We need a folding propeller blade for a heavy training drone, for the rotors that turn anticlockwise seen from above.
- Two blades make a propeller of 610 mm diameter and 203 mm pitch. Each swings on a pin 26 mm from the rotor's axis.
- At the pivot it carries a bronze bush: 9 mm outside, 8 mm long, with a collar 14.5 mm across and 1 mm thick at mid-length. The bush must never come loose.
- The root turns between two flat washers, 8 mm apart. A spring presses the upper one down on the root, and it can give way upward by 0.15 mm.
- A post 5.5 mm across stands 14 mm inboard of the pivot; the blade must swing past it to fold.
- Full speed is 6000 rpm, with 58 N of lift per blade. Keep it under 45 g.
- Outdoors, -10 to 40 °C, damp or dry; 400 a year, closely alike in weight.

Four hundred alike a year, with a twisted section and a captive bush, call for injection moulding. Glass-filled nylon is moulded over the bush, whose collar keys it in.

The root eye is 22 mm across, which passes the post with 0.25 mm to spare, and 8 mm thick to fill the gap. At about 40 g with its centre 120 mm from the axis, a blade pulls 1.9 kN. Over the eye's (22 - 9) × 8 mm, less the collar, that is about 20 MPa.

Blade angle follows the pitch: 13° at 139 mm radius, 6.5° at 274 mm. Seen from above, the blade is widest, about 51 mm, some 60 mm from the pivot. Thickness falls from 4.2 mm to 1.2 mm at the tip, where load is small.

A spine carries the thick eye into the thin blade and runs out by 43 mm. Three narrow slots from above core the thick root, to limit sink and uneven cooling. The eye has 2° of draft each way from mid-height.

CAD program (CadQuery, mm):

```python
"""Blade CCW."""

import math
import cadquery as cq

PROP_D = 610
PIVOT_X = 26
ROOT_R, ROOT_T, ROOT_DRAFT = 11, 8, 2  # a blade pulls with 1.9 kN at 6000 rpm: 20 MPa in the eye and the neck, 58 at the bush's edge
ROOT_BUSH_D = 9
BLADE_LENGTH = PROP_D / 2 - PIVOT_X
BLADE_ROWS = [(0, 10.5, -10.5, 4.2, 0), (10, 10.3, -10.7, 4.2, 0), (19, 11.3, -13.5, 4.2, 6), (30, 13.5, -21.5, 4.2, 15), (44, 16, -30, 4.1, 19), (60, 17.5, -34, 4, 19),
              (83, 18, -33, 3.8, 16.5), (113, 18, -28.5, 3.5, 13), (148, 17, -23, 3.1, 10.5), (188, 16, -17.5, 2.7, 8.5), (223, 15, -13, 2.3, 7.5), (248, 14, -10, 2, 6.5),
              (264, 13, -8, 1.7, 6.5), (272, 11.5, -5.5, 1.5, 6), (277, 9, -2, 1.3, 6), (BLADE_LENGTH, 6.5, 1, 1.2, 6)]
SPINE_ROWS = [(4, 18, 7.8, 0, 0), (11, 18, 7.6, 0, 0), (19, 16, 6.8, -0.2, 6), (28, 11.5, 5.8, -0.3, 13.5), (36, 6, 4.8, 0, 17), (43, 1.6, 1.2, 0.3, 19)]  # the root's boss runs out: (from the pivot, width, thickness, height, angle)
ROOT_CORES, CORE_W = [((9, 0), (37, 0), -0.8), ((7.5, 5), (29, 3), -0.4), ((7.5, -5), (29, -3), -1.2)], 1.2  # slots from above (from, to, floor) keep the boss's walls under 4.5
BLADE_LAND = 0.9
BLADE_CAMBER = 0.035


def blade_line(row, share):
    """Points across a blade's section, from the leading edge: share 1 is its top, -1 its underside, 0 its camber line."""
    x, lead, trail, thick, angle = row
    points = []
    for f in (0, 0.04, 0.12, 0.3, 0.5, 0.7, 0.87, 1):
        y = lead + (trail - lead) * f
        camber = 4 * f * (1 - f) * BLADE_CAMBER * (lead - trail) * min(x / 60, 1)
        swell = (math.sin(math.pi * f ** 0.6)) ** 0.9 if 0 < f < 1 else 0
        points.append(cq.Vector(x, y, y * math.tan(math.radians(angle)) + camber + share * (BLADE_LAND + (thick - BLADE_LAND) * swell) / 2))
    return points


def across(points):
    return cq.Edge.makeSpline(points, parameters=[0, 0.08, 0.18, 0.35, 0.53, 0.71, 0.87, 1])


ROOT_BUSH_COLLAR = (14.5, 1)


def make_blade_bush():  # its collar keys it in the nylon
    collar_d, collar_t = ROOT_BUSH_COLLAR
    return (
        cq.Workplane("XY")
        .circle(ROOT_BUSH_D / 2)
        .extrude(ROOT_T / 2, both=True)
        .union(cq.Workplane("XY").circle(collar_d / 2).extrude(collar_t / 2, both=True))
    )


def make_blade_ccw():  # blades are paired to 0.05 g and each propeller is balanced before it is fitted
    sections = []
    for row in BLADE_ROWS:
        top, under = blade_line(row, 1), blade_line(row, -1)
        sections.append(cq.Wire.assembleEdges([across(top), cq.Edge.makeLine(top[-1], under[-1]), across(under), cq.Edge.makeLine(under[0], top[0])]))
    spine = [
        cq.Workplane("YZ", origin=(x, 0, height)).ellipse(width / 2, thick / 2, angle).val()
        for x, width, thick, height, angle in SPINE_ROWS
    ]
    part = (
        cq.Workplane(obj=cq.Solid.makeLoft(spine))
        .union(cq.Workplane(obj=cq.Solid.makeLoft(sections)))
        .union(cq.Workplane("XY").circle(ROOT_R).extrude(ROOT_T / 2, both=True, taper=ROOT_DRAFT))
    )
    for (x0, y0), (x1, y1), floor in ROOT_CORES:
        length = math.hypot(x1 - x0, y1 - y0) + CORE_W
        angle = math.degrees(math.atan2(y1 - y0, x1 - x0))
        part = part.cut(
            cq.Workplane("XY", origin=((x0 + x1) / 2, (y0 + y1) / 2, floor))
            .slot2D(length, CORE_W, angle)
            .extrude(ROOT_T, taper=-1)
        )
    return part.cut(make_blade_bush())


result = make_blade_ccw()
```
